The last piece of a robot arm joins the wrist's reducer to whatever tool the user fits. Origin: the wrist's centre, on the reducer's axis, 120 mm behind its output face.

- Tool side: ISO 9409-1-100-6-M8, which means 125 mm outside, a 63 H7 recess, six M8 on a 100 mm circle and an 8 mm dowel hole on the same circle.
- Reducer side: output 97 mm across with a 50 mm recess, 5 deep; six M6 threads, 14 deep, on an 80 mm circle; an 8 mm dowel hole at radius 40, midway between two of them.
- Tool face 20 mm from the reducer's face.
- Load 590 N; torque about the axis 99 N m, peak 280.
- Tools are changed often, in an oily, dusty shop.
- 300 a year.

The standard fixes the front and the reducer the back; what is left is to fit two screw patterns into one disc. It is turned from C45, whose threads stand frequent tool changes, then drilled, and painted on its rim only: the faces, fits and holes stay bare.

The M6 heads are sunk 7 mm, so the tool seats on a clear face. The two patterns are turned 15° against each other. That leaves about 6 mm of metal between a head's counterbore and the nearest M8 hole, and 3 mm to the 63 mm recess.

A spigot 4 mm high centres the disc in the reducer, and a dowel fixes its angle. Six M6 screws at about 15 kN each hold 6 × 15 × 0.15 × 0.04 = 0.54 kN m by friction alone, nearly twice the peak.

The M8 threads go right through the 20 mm, and the recess is 8 mm deep. Too long a tool screw is a danger: past 20 mm its end meets the reducer's output, which reaches 2.5 mm across the hole, and it feels tight while the tool is still loose. A blind thread would only jam it sooner. So "M8, 18 mm deep at most" is engraved on the rim by laser, through the white paint, where whoever changes the tool sees it. That keeps the screw's end 2 mm clear of the reducer, but only if it is heeded: the flange's shape doesn't stop a longer screw. A 40 mm hole through the middle saves some mass at the arm's far end.

The model, in build123d:

```python
"""Tool flange. z runs toward the tool from the wrist's centre; the reducer's output face lies at z = 120."""

import math
from collections import namedtuple
from functools import cache
from build123d import *

Unit = namedtuple("Unit", "flange flange_t circle screws screw body depth out_z out_d out_circle out_screws out_screw input_end pin_at")


def polar(radius, angle, centre=(0, 0)):
    return centre[0] + radius * math.cos(math.radians(angle)), centre[1] + radius * math.sin(math.radians(angle))


def ring(circle, count, start=0, centre=(0, 0)):
    """The places on a bolt circle."""
    return [polar(circle / 2, start + 360 * k / count, centre) for k in range(count)]


def thinning(gear):
    """How thin a gear's teeth are hobbed: room for the quench to grow it, and to draw it out of round."""
    return round(2 * math.tan(math.radians(20)) * (QUENCH_GROWTH * gear.module * gear.teeth / 2 + QUENCH_RUNOUT), 2)


def tip(gear):
    return gear.module * (gear.teeth + 2 + 2 * gear.shift)


FLANGE_L = 140
STOCK = 3
LEAD_IN = 0.8
THREAD_PITCH = {3: 0.5, 4: 0.7, 5: 0.8, 6: 1, 8: 1.25, 10: 1.5, 12: 1.75, 16: 2, 20: 2.5}
CLEARANCE = {3: 3.4, 4: 4.5, 5: 5.5, 6: 6.6, 8: 9, 10: 11, 12: 13.5, 16: 17.5, 20: 22}
HEAD_ROOM = {5: 9.5, 6: 11, 8: 14.5, 10: 17, 12: 20, 16: 26}
SLIP = 0.03
QUENCH_GROWTH = 0.001
QUENCH_RUNOUT = 0.07
ROLL_UNIT = Unit(147, 11, 132, 8, 5, 115, 32, 25, 97, 80, 6, 6, -81, -67)
ROLL_PILOT = 50
PILOT_H = 4
ROLL_DOWEL = polar(40, 45)
HUB_TAPER = 0.1
TILT_NOSE = 95
FLANGE_D, FLANGE_CIRCLE, FLANGE_RECESS = 125, 100, 63  # ISO 9409-1-100-6-M8
UP = (0, 0, 1)
DOWN = (0, 0, -1)


def band(circles, inset=0):
    """The outline of a band laid anticlockwise round circles (x, y, r). One with a negative r presses on it from outside."""
    pairs = list(zip(circles, [*circles[1:], circles[0]]))
    normals = [math.degrees(math.atan2(b[1] - a[1], b[0] - a[0]) - math.acos((a[2] - b[2]) / math.dist(a[:2], b[:2]))) for a, b in pairs]
    with BuildSketch() as outline:
        with BuildLine():
            for k, (a, b) in enumerate(pairs):
                outside = a[2] < 0
                CenterArc(a[:2], abs(a[2] - inset), normals[k - 1] + 180 * outside, (normals[k] - normals[k - 1]) % 360 - 360 * outside)
                Line(polar(a[2] - inset, normals[k], a), polar(b[2] - inset, normals[k], b))
        make_face()
    return outline.face()


def block(lo, hi):
    return Solid.make_box(*(b - a for a, b in zip(lo, hi)), Plane(lo))


def rod(at, way, d, length):
    return Solid.make_cylinder(d / 2, length, Plane(at, z_dir=way))


def spun(points):
    """A solid of revolution about z through points (r, z)."""
    with BuildPart() as solid:
        with BuildSketch(Plane.XZ):
            Polygon(*points, align=None)
        revolve(axis=Axis.Z)
    return solid.part


def contour(steps, hollow=False):
    """Points (r, z) along steps (z, (d, to z), (d, to z), ...), with a chamfer on each edge. A step (d, to z, d there) is a cone."""
    z, points, sign = steps[0], [], -1 if hollow else 1
    sizes = [(step[0] / 2, (step[2] if len(step) > 2 else step[0]) / 2) for step in steps[1:]]
    for k, ((r0, r1), step) in enumerate(zip(sizes, steps[1:])):
        drops = [sign * (r0 - sizes[k - 1][1]) if k else 9, sign * (r1 - sizes[k + 1][0]) if k + 1 < len(sizes) else 9]
        c0, c1 = (min(0.5 if r0 < 30 else 1, (step[1] - z) / 4) if r0 == r1 > 0 and drop > 1.2 else 0 for drop in drops)
        points += [(r0 - sign * c0, z), (r0, z + c0), (r1, step[1] - c1), (r1 - sign * c1, step[1])]
        z = step[1]
    return [p for k, p in enumerate(points) if not k or p != points[k - 1]]


def section(outside, inside=None, blend=None):
    """Half the section of a turned piece. blend: r and z of an inside corner, and its radius."""
    bore = contour(inside, True) if inside else [(0, outside[0]), (0, outside[-1][1])]
    with BuildSketch(Plane.XZ) as half:
        Polygon(*contour(outside), *bore[::-1], align=None)
        if blend:
            fillet(half.vertices().sort_by_distance(blend[:2])[0], blend[2])
    return half.sketch


def flank(gear, backlash=None):
    """Points (radius, angle from the tooth's middle) up one involute flank, and the root's radius."""
    m, pressure = gear.module, math.radians(20)
    pitch = m * gear.teeth / 2
    base, root = pitch * math.cos(pressure), pitch - (1.25 - gear.shift) * m
    half = (math.pi / 2 + 2 * gear.shift * math.tan(pressure) - (backlash or thinning(gear)) / m) / gear.teeth + math.tan(pressure) - pressure
    low = max(base, root)
    radii = [low + (tip(gear) / 2 - low) * (k / 4) ** 1.5 for k in range(5)]
    return [(r, math.degrees(half - math.tan(a) + a)) for r in radii for a in [math.acos(min(base / r, 1))]], root


def tooth_outline(gear):
    """One tooth of a spur gear, on x; it runs out beyond root and tip."""
    points, root = flank(gear)
    rise, fall = ([Vector(polar(r, way * a)) for r, a in points] for way in (-1, 1))
    edges = [Edge.make_three_point_arc(*arc) for side in (rise, fall) for arc in ([side[::2]] if gear.teeth >= 40 else [side[:3], side[2:]])]
    feet = [polar(root - gear.module / 2, way * points[0][1]) for way in (-1, 1)]
    for corners in ([rise[0], *feet, fall[0]], [rise[-1], (tip(gear) / 2 + gear.module, 0), fall[-1]]):
        edges += Wire.make_polygon(corners, close=False).edges()
    return Face(Wire(edges))


def cut_teeth(blank, gear, z0, z1):
    """Hobs the blank of the piece being built."""
    tooth = blank & Solid.extrude(Pos(0, 0, z0) * tooth_outline(gear), (0, 0, z1 - z0))
    add(rod((0, 0, z0), UP, tip(gear) + 2, z1 - z0) - rod((0, 0, z0), UP, 2 * flank(gear)[1], z1 - z0), mode=Mode.SUBTRACT)
    with PolarLocations(0, gear.teeth):
        add(tooth)


Cut = namedtuple("Cut", "kind way points sizes")


def on(points, z):
    return [(x, y, z) for x, y, *_ in points]


def reamed(way, points, d, depth):
    return Cut("ream", way, points, (d, depth))


def tapped(way, points, d, depth, pitch=None):
    return Cut("tap", way, points, (d, depth, pitch or THREAD_PITCH[d]))


def screwed(way, points, screw, depth, sink=0):
    """Clearance holes, with the heads sunk so far."""
    return Cut("screw", way, points, (CLEARANCE[screw], depth, HEAD_ROOM.get(screw), sink))


def removed(cut):
    """The metal that a feature takes away."""
    over = 2 * STOCK
    if cut.kind in ("face", "wall"):
        return [block(*cut.sizes)]
    if cut.kind == "flat":
        return [Plane(p, x_dir=(*p[:2], 0), z_dir=UP) * block((0, -30, -cut.sizes[0]), (over, 30, over)) for p in cut.points]
    if cut.kind == "rim":
        swept = band([(x, y, r) for (x, y, _), r in zip(cut.points, cut.sizes)], -25)
        return [Solid.extrude(Pos(0, 0, cut.points[0][2]) * swept, Vector(cut.way) * over)]
    if cut.kind == "slot":
        plane = Plane(cut.points[0], z_dir=cut.way)
        ends = [plane.to_local_coords(Vector(p)) for p in cut.points]
        with BuildSketch(plane.offset(over)) as slot:
            if len(ends) == 2:
                SlotCenterPoint((ends[0] + ends[1]) / 2, ends[1], cut.sizes[0])
            else:
                SlotArc(Edge.make_three_point_arc(*ends), cut.sizes[0])
        return [Solid.extrude(slot.sketch.face(), Vector(cut.way) * -(cut.sizes[1] + over))]
    if cut.kind == "annulus":
        inner, outer = (d / 2 for d in cut.sizes)
        return [Plane(p, z_dir=cut.way) * spun([(inner, 0), (outer, 0), (outer, 2 * over), (inner, 2 * over)]) for p in cut.points]
    point = lambda d, depth: [(d / 2, -depth), (0, -depth - 0.3 * d)]
    if cut.kind in ("seat", "pocket"):
        side, z = [], over
        for d, depth in cut.sizes[1:]:
            lead = cut.kind == "seat" and depth > 0 <= z and not any(p[1] < 0 for p in side)
            side += [(d / 2 + LEAD_IN, 0), (d / 2, -LEAD_IN)] if lead else [(d / 2, z)]
            side.append((d / 2, z := -depth))
        side.append((0, z))
    elif cut.kind == "cone":
        _, mouth, end, depth = cut.sizes
        side = [(mouth / 2 + LEAD_IN, 0), ((mouth - HUB_TAPER * LEAD_IN) / 2, -LEAD_IN), (end / 2, -depth), (0, -depth)]
    elif cut.kind == "groove":
        _, d, depth, width = cut.sizes
        side = [(d / 2, -depth + width), (d / 2, -depth), (0, -depth)]
    elif cut.kind == "tap":
        d, depth, pitch = cut.sizes
        side = [(d / 2, over), (d / 2, -depth), (tap_drill(d, pitch) / 2, -depth), *point(tap_drill(d, pitch), depth + 2.5 * pitch)]
    elif cut.kind == "ream":
        d, depth = cut.sizes
        side = [(d / 2, over), (d / 2, -depth), (ream_drill(d) / 2, -depth), *point(ream_drill(d), depth + 1)]
    elif cut.kind == "screw" and cut.sizes[3]:
        d, depth, head, sink = cut.sizes
        side = [(head / 2, over), (head / 2, -sink), (d / 2, -sink), *point(d, depth)]
    else:
        side = [(cut.sizes[0] / 2, over), *point(*cut.sizes[:2])]
    tool = spun([(0, side[0][1]), *side])
    return [Plane(p, z_dir=cut.way) * tool for p in cut.points]


def tap_drill(d, pitch):
    return round(d - pitch + 0.01, 1) if d - pitch <= 13 else d - pitch


def ream_drill(d):
    return round(d) - (0.2 if d <= 13 else 0.5)


def machine(cuts):
    """Takes the features out of the piece being built."""
    if cuts:
        add([solid for cut in cuts for solid in removed(cut)], mode=Mode.SUBTRACT)


def cut_keyway(bore, key, z0, z1):
    """DIN 6885 keyway in a hub, toward x."""
    add(block((0, -key[0] / 2, z0), (keyway_top(bore, key), key[0] / 2, z1)), mode=Mode.SUBTRACT)


def key_depth(key):
    return {4: 2.5, 5: 3, 6: 3.5, 7: 4, 8: 5, 9: 5.5, 12: 7.5, 14: 9}[key[1]]


def keyway_top(bore, key):
    return bore / 2 - key_depth(key) + key[1] + 0.3


Turned = namedtuple("Turned", "outside inside cuts teeth keyway blend", defaults=(None, (), None, None, None))  # teeth: gear, from, to; keyway: bore, key


def turned(plan):
    with BuildPart() as piece:
        blank = revolve(section(plan.outside, plan.inside, plan.blend), Axis.Z)
        machine(plan.cuts)
        if plan.keyway:
            cut_keyway(*plan.keyway, plan.outside[0], plan.outside[-1][1])
        if plan.teeth:
            cut_teeth(blank, *plan.teeth)
    return piece.part


UNIT_FACE = TILT_NOSE + ROLL_UNIT.out_z
FLANGE_SCREWS, FLANGE_BOLTS, FLANGE_DOWEL = ring(ROLL_UNIT.out_circle, ROLL_UNIT.out_screws, 15), ring(FLANGE_CIRCLE, 6, 30), [(FLANGE_CIRCLE / 2, 0)]
# The M8 threads open onto the reducer's output, so the painted rim is laser-engraved "M8, 18 mm deep at most"; the letters are too shallow to model.
TOOL_FLANGE_PLAN = Turned((UNIT_FACE - PILOT_H, (ROLL_PILOT - SLIP, UNIT_FACE), (FLANGE_D, FLANGE_L)), (UNIT_FACE - PILOT_H, (40, FLANGE_L - 8), (FLANGE_RECESS, FLANGE_L)),
                          [screwed(UP, on(FLANGE_SCREWS, FLANGE_L), 6, 21, 7), tapped(UP, on(FLANGE_BOLTS, FLANGE_L), 8, 23), reamed(UP, on(FLANGE_DOWEL, FLANGE_L), 8, 11), reamed(DOWN, on([ROLL_DOWEL], UNIT_FACE), 8, 11)])


@cache
def make_tool_flange():
    return turned(TOOL_FLANGE_PLAN)


result = make_tool_flange()
```
